Design the body that spreads water from a flat tube over a faucet's spray face. Datum: tube-axis height above the spray centre; x outward, y right, z up, in mm.
- Tube along x at y -13.5, mouth at x -38.5. End oval 19.4 x 5.4 (arcs R1.8, R36.9) enters 5.5; its middle web is 1.2 thick. O-ring cord 1.46 as stretched.
- Clip: closes the socket's first 1.2; arms' inner faces 12.8 either side of the tube's axis; eyes 2.6 high, ending 6.3 inside the mouth.
- Spout floor z -6 to -7.5, window 28.8 (x) x 54.8. Room above the floor, socket apart: x -20 to 18, y ±35.5.
- A plate presses down at z 2.8, on y ±27.5 to ±34 and x 12 to 18.5. It also covers all that lies to the right of a line from x -26, y 26 to x 12, y 3; stay below it there.
- A flat nozzle plate, 28 x 54, closes it permanently; jets lean 10 degrees outward.
- Drinking water, 70 °C; 10 bar when blocked. 8,000 yearly.

Hot water, pressure and a weld to the nozzle plate point to injection-moulded PPSU, with walls of about 1.8 mm.

A box 37.6 × 66 mm rests on the spout's floor, and its rim at z 2.8 takes the plate's pressure. A skirt 28 × 54 mm passes through the window with 0.4 mm a side. It is cut off at 10 degrees, so the welded plate aims the jets. A duct and a tapering fan carry the water from the tube's side across to the other.

Blocked nozzles load the plate with 24.4 × 50.4 × 1 MPa = 1.2 kN. Three 3.6 mm posts therefore tie it to the roof, as the skirt's edge alone would leave the middle free to bulge.

The socket's gland stands 1.15 mm off the tube, a 21 % squeeze. Pressure tends to spread its flat sides, so a web in line with the tube's runs through the passage and ties them.

The model, in CadQuery:

```python
"""Spray housing."""

import cadquery as cq

ROOT_R = 0.6
LEAD_IN, LEAD_IN_L = 0.4, 0.7  # 30 degree chamfers that O-rings slide over
BAY_Z = -13.5
SPRAY_X, SPRAY_ANGLE = 221, 10
TUBE_Y, TUBE_Z = -13.5, -7.5
TUBE_W = 20
TUBE_H = 6
TUBE_R = 2.1
HOUSING_MOUTH = 182.5
TUBE_WEB = 1.2
TUBE_END = -0.3
SOCKET_GROW, SOCKET_L, SOCKET_COLLAR, SOCKET_STEP, SOCKET_DEPTH, SOCKET_PLAY = 2.4, 8.5, 4.5, 0.5, 6, 0.08
GLAND = 1.15
GLAND_DEPTH = 3.2
BARB_AT, BARB, BARB_H = 5.9, 1.1, 2.2
BOX_X, BOX_L, BOX_W, BOX_WALL = -1, 37.6, 66, 1.8
DECK_Z = -1.9
DUCT_W, DUCT_H, DUCT_END = 21, 8, 6
CROWN_H, CROWN_STEP, CROWN_STEP_X = 0.6, 3, -15
SKIRT_L, SKIRT_W, SKIRT_Z = 28, 54, -8.6
TIES, TIE_D = {-15: 3, 0: 1.2, 15: -2}, 3.6  # y and top of the posts that tie the face to the roof
HOLD_Z = -4.7


def rounded(length, width, radius):
    return cq.Sketch().rect(length, width).vertices().fillet(radius)


def oval(grow=0, origin=(0, 0, 0)):
    """The tube's section, grown all round: four arcs, anticlockwise."""
    a, b = TUBE_W / 2 - TUBE_R, TUBE_H / 2
    crown = (a * a + b * b - TUBE_R**2) / (2 * (b - TUBE_R))
    r = TUBE_R + grow
    x, y = a + r * a / (crown - TUBE_R), r * (crown - b) / (crown - TUBE_R)
    return (
        cq.Workplane("YZ", origin=origin)
        .moveTo(x, y)
        .threePointArc((0, b + grow), (-x, y))
        .threePointArc((-a - r, 0), (-x, -y))
        .threePointArc((0, -b - grow), (x, -y))
        .threePointArc((a + r, 0), (x, y))
        .close()
    )


def barbs():
    """The two ramps of a socket that a clip snaps over; the mouth is at the origin and faces +x."""
    side = TUBE_W / 2 + SOCKET_GROW
    return (
        cq.Workplane("XY", origin=(0, 0, -BARB_H / 2))
        .polyline([(-BARB_AT, side - 1), (-2, side - 1), (-2, side - 0.2), (0.8 - BARB_AT, side + BARB), (-BARB_AT, side + BARB)])
        .close()
        .extrude(BARB_H)
        .mirror("XZ", union=True)
    )


def socket_room():
    """The gland of the O-ring and the seat of the tube; the mouth is at the origin and faces +x."""
    gland = oval(TUBE_END + GLAND).extrude(-GLAND_DEPTH)
    seat = oval(TUBE_END + SOCKET_PLAY).extrude(-SOCKET_DEPTH)
    lead_in = cq.Solid.makeLoft([oval(TUBE_END + GLAND + LEAD_IN).val(), oval(TUBE_END + GLAND, (-LEAD_IN_L, 0, 0)).val()])
    return gland.union(seat).union(lead_in)


def fan(inset):
    """The channel that spreads the water from the duct across the spray former."""
    sections = []
    for y, start, top in (TUBE_Y + DUCT_W / 2 - 4, -16, DUCT_H / 2 - 0.3), (20 - 3 * inset, -2, DECK_Z + 0.4 + inset / 2):
        start, end, top, foot = max(start, inset - SKIRT_L / 2 + 0.2) + inset * (y > 0), DUCT_END - inset - 0.2, top - inset, DECK_Z - 0.5 - inset
        points = [(start, y, foot), (end, y, foot), (end - 1, y, top), (start + 1, y, top)]
        sections.append(cq.Wire.makePolygon([cq.Vector(*p) for p in points], close=True))
    return cq.Solid.makeLoft(sections)


def housing_bore():
    mouth = HOUSING_MOUTH - SPRAY_X
    web, high = TUBE_WEB / 2, TUBE_H / 2 - 1
    flat = (TUBE_W - 3.5) / 2 - high
    passage = (  # the tube's web runs on, and keeps the socket shut on its O-ring
        cq.Workplane("YZ", origin=(mouth + SOCKET_DEPTH, 0, 0))
        .moveTo(web + ROOT_R, -high)
        .lineTo(flat, -high)
        .threePointArc((flat + high, 0), (flat, high))
        .lineTo(web + ROOT_R, high)
        .tangentArcPoint((web, high - ROOT_R), relative=False)
        .lineTo(web, ROOT_R - high)
        .tangentArcPoint((web + ROOT_R, -high), relative=False)
        .close()
        .extrude(-mouth - SOCKET_DEPTH - SKIRT_L / 2 + 2 * BOX_WALL, taper=0.7)
        .mirror("XZ", union=True)
    )
    room = socket_room().rotate((0, 0, 0), (0, 0, 1), 180).translate((mouth, 0, 0))
    return room.union(passage).translate((0, TUBE_Y, 0))


mouth, top, foot, under = HOUSING_MOUTH - SPRAY_X, HOLD_Z - TUBE_Z, BAY_Z - TUBE_Z, DECK_Z - BOX_WALL

outline = cq.Workplane("XY", origin=(BOX_X, 0, 0)).placeSketch(rounded(BOX_L, BOX_W, 6))
housing = outline.extrude(top, taper=1).union(outline.extrude(foot, taper=1))
for start, end in (top, DECK_Z), (foot, under):
    housing = housing.cut(
        cq.Workplane("XY", origin=(BOX_X, 0, start))
        .placeSketch(rounded(BOX_L - 2 * BOX_WALL, BOX_W - 2 * BOX_WALL, 6 - BOX_WALL))
        .extrude(end - start, taper=1)
    )
housing = housing.union(
    cq.Workplane("XY", origin=(0, 0, under)).placeSketch(rounded(SKIRT_L, SKIRT_W, 4)).extrude(SKIRT_Z, taper=1)
)
for grow, length in (SOCKET_GROW, SOCKET_COLLAR), (SOCKET_GROW - SOCKET_STEP, SOCKET_L):
    housing = housing.union(oval(grow, (mouth, TUBE_Y, 0)).extrude(length))

duct_start = mouth + SOCKET_L - 2
duct = cq.Workplane("XY", origin=((duct_start + DUCT_END) / 2, TUBE_Y, 0)).placeSketch(rounded(DUCT_END - duct_start, DUCT_W, 3))
housing = housing.union(duct.extrude(DUCT_H / 2, taper=5).faces(">Z").edges().fillet(2))
housing = housing.union(duct.extrude(-DUCT_H / 2, taper=5))

# a flat crown on the duct, which steps in on its near side
near, far, root, nose = TUBE_Y - DUCT_W / 2 + 2.2, TUBE_Y + DUCT_W / 2 - 2.2, mouth + SOCKET_L - 1.5, DUCT_END - 2.7
housing = housing.union(
    cq.Workplane("XY", origin=(0, 0, DUCT_H / 2 - CROWN_H))
    .polyline([(root, near), (CROWN_STEP_X, near), (CROWN_STEP_X + 2, near + CROWN_STEP), (nose, near + CROWN_STEP), (nose, far), (root, far)])
    .close()
    .extrude(2 * CROWN_H, taper=30)
)
housing = housing.union(fan(0))

housing = housing.cut(
    cq.Workplane("XY", origin=(0, 0, under + SKIRT_Z))
    .placeSketch(rounded(SKIRT_L - 2 * BOX_WALL, SKIRT_W - 2 * BOX_WALL, 4 - BOX_WALL))
    .extrude(-SKIRT_Z, taper=1)
)
room_start, room_end = BOX_WALL + 0.5 - SKIRT_L / 2, DUCT_END - BOX_WALL
housing = housing.cut(
    cq.Workplane("XY", origin=((room_start + room_end) / 2, TUBE_Y, under))
    .placeSketch(rounded(room_end - room_start, DUCT_W - 2 * BOX_WALL, 2))
    .extrude(DUCT_H / 2 - BOX_WALL - under, taper=5)
)
housing = housing.cut(fan(BOX_WALL)).cut(housing_bore())

for y, roof in TIES.items():
    housing = housing.union(
        cq.Solid.makeCone(TIE_D / 2 + 0.15, TIE_D / 2, roof - SKIRT_Z + 1, cq.Vector(0, y, roof), cq.Vector(0, 0, -1))
    )
housing = housing.union(barbs().rotate((0, 0, 0), (0, 0, 1), 180).translate((mouth, TUBE_Y, 0)))

# the skirt ends on the slant of the spray face
housing = housing.intersect(
    cq.Workplane("XY")
    .box(120, 120, 60, centered=(True, True, False))
    .rotate((0, 0, 0), (0, 1, 0), -SPRAY_ANGLE)
    .translate((0, 0, SKIRT_Z))
)

result = housing
```
